- Takes the torque from a gear motor's shaft and hands it to a toy's leg.
- Datum: shaft axis and shaft end.
- Shaft: acetal, 5.4 mm across, flats 3.7 mm apart over the last 8 mm, end chamfer 0.3 mm.
- Outside it lies a second disc, which must seat on the shaft's end.
- Behind it, a glued collar shares the flats.
- Leg bolts: two M2.5, 6.7 mm either side of the axis, square to the flats.
- Two 2.2 mm tapping screws, 6.7 mm either side along the flats, enter from behind and bite in the second disc.
- A battery box passes 16.5 mm above the axis.
- Torque: 0.098 N m when the leg is held.
- Pupils push it on by hand. Yearly need 3,000.

This disc does the gripping. Its flatted hole is 5.3 mm across and 3.6 mm between flats, 0.1 mm under the shaft: a hand push fit that takes up backlash. Shafts and laser cuts vary, so the hole is tried on a shaft for each batch.

It is 3 mm MDF, laser-cut, and sits flush with the shaft's end so that the second disc can seat there.

The two bolts carry 98/13.4 = 7.3 N each at full torque, a light load on the edges of their 2.8 mm holes. The tapping screws pass freely through 2.6 mm holes, so they pull the two discs together.

A diameter of 20 mm leaves 1.9 mm of wood outside the bolt holes and clears the battery box by 6.5 mm. At least 2.7 mm of wood remains between the shaft hole and the holes round it, to stand the press fit.

The model, in OpenSCAD:

```openscad
// Crank disc. Takes the torque from the shaft's flats, and passes it to the leg through the two bolts.

$fn = 96;
eps = 0.01;

SHEET = 3;  // the pieces are cut free, without the bridges that keep them in the kit's sheet
GRIP = 0.1;  // the flatted hole is this much tight; the shaft is measured for each batch
M2_5_HOLE = 2.8;
TAPPING_HOLE = 2.6;  // clears the 2.2 tapping screws
SHAFT_D = 5.4;
SHAFT_FLATS = 3.7;
DISC_D = 20;
HUB_CIRCLE = 13.4;
HUB_BOLTS = [[0, HUB_CIRCLE / 2], [0, -HUB_CIRCLE / 2]];  // clamp both discs and the leg
HUB_SCREWS = [[HUB_CIRCLE / 2, 0], [-HUB_CIRCLE / 2, 0]];  // hold the discs together while the leg is off

module flatted(d, flats) {
    intersection() {
        circle(d = d);
        square([d, flats], center = true);
    }
}

// The hole that is pushed on the TT motor's shaft, 5.4 with two flats
module shaft_seat(grip) {
    translate([0, 0, -eps])
        linear_extrude(SHEET + 2 * eps)
            flatted(SHAFT_D - grip, SHAFT_FLATS - grip);
}

module hole(d) {
    translate([0, 0, -eps])
        cylinder(h = SHEET + 2 * eps, d = d);
}

module disc() {
    difference() {
        cylinder(h = SHEET, d = DISC_D);
        shaft_seat(GRIP);
        for (p = HUB_BOLTS)
            translate(p) hole(M2_5_HOLE);
        for (p = HUB_SCREWS)
            translate(p) hole(TAPPING_HOLE);
    }
}

disc();
```
